A dust bin with a fan in it slides into a robot from the rear. Two of these contacts, fixed in the robot, feed the fan.
- Current 0.6 A at 14.4 V.
- Datum: the fixing screw's axis and the top of its boss. The screw is 2.2 mm, with a ring terminal under its head.
- Mating contact: a flat upright plate on the bin. With the bin home its face is 11.7 mm behind the screw's axis; it reaches from the boss's level to 18 mm below.
- The bin arrives horizontally and can back out by 0.3 mm in use; contact must hold.
- A wall 3.1 mm to one side of the screw's axis can keep the piece from turning.
- Dusty air, thousands of insertions.
- 300,000 a year.

Contact has to survive 0.3 mm of movement, so I want a soft spring with a long deflection. Phosphor bronze, 0.3 thick and 6 wide, does both jobs, conducting and springing. It is stamped in a progressive die with two bends, and nickel-plated against wear.

A flat foot takes the screw. From there a leg slopes down 14 mm and back 7 mm to the contact point. The die leaves the first bend 9 degrees straighter than the shape drawn here, which sets the point 2.1 mm further to the rear. As drawn, the point already lies about 0.25 mm past the plate's face, so the bin pushes it in by about 2.4 mm. The leg and the free part of the foot give about 1 N per mm, so I estimate 2.4 N, to be tested; 0.3 mm of play then costs only about an eighth of it. At the bend the stress is 2.4 x 14 / 0.09 = 373 MPa, within hard bronze's range.

The last 4 mm turn away from the plate, so the cut end doesn't scrape it. With 3 mm from axis to edge, the foot lies against the side wall and stays square.

The model, in OpenSCAD:

```openscad
// Fan leaf. The screw's axis is at x = 0, y = 62, the top of its boss at z = 36, and the bin comes from +y.

$fn = 96;

WING = [100, 74];
CONTACT_W = 6;
CONTACT_T = 0.3;
CONTACT_Z = 36;
LEAF_Y = 62;
SMALL_CLEAR = 2.5;

LEAF_LINE = [
    [LEAF_Y - 4, CONTACT_Z],
    [LEAF_Y + 4.5, CONTACT_Z],
    [WING[1] - 0.25, 22],
    [WING[1] - 2.4, 18]
];
CONTACT_BEND = 1.1;

function unit(v) = v / norm(v);
function left(v) = [-v[1], v[0]];

// The arc at corner p, where a line turns right from direction a to b.
// r is the inner bend radius, and out the distance outwards from the line.
function arc(p, a, b, r, out, steps = 24) =
    let (
        centre = p - (left(a) + left(b)) * r / (1 + a * b),
        start = atan2(left(a)[1], left(a)[0]),
        turn = acos(a * b)
    )
    [for (k = [0:steps])
        let (angle = start - turn * k / steps)
        centre + (r + out) * [cos(angle), sin(angle)]];

// One side of the strip, from the first point of the line to the last.
function side(points, r, out) =
    let (
        last = len(points) - 1,
        ways = [for (k = [0:last - 1]) unit(points[k + 1] - points[k])]
    )
    concat(
        [points[0] + left(ways[0]) * out],
        [for (k = [1:last - 1]) each arc(points[k], ways[k - 1], ways[k], r, out)],
        [points[last] + left(ways[last - 1]) * out]
    );

// The section of a strip of thickness t that lies left of a line of (x, y) corners
// that all turn right, with inner bend radius r.
module bend(points, t, r) {
    near = side(points, r, 0);
    far = side(points, r, t);
    polygon(concat(near, [for (k = [len(far) - 1:-1:0]) far[k]]));
}

difference() {
    // sketch in y and z, heights in x
    rotate([90, 0, 90])
        linear_extrude(height = CONTACT_W, center = true)
            bend(LEAF_LINE, CONTACT_T, CONTACT_BEND);

    translate([0, LEAF_Y, CONTACT_Z - 1])
        cylinder(d = SMALL_CLEAR, h = 2);
}
```
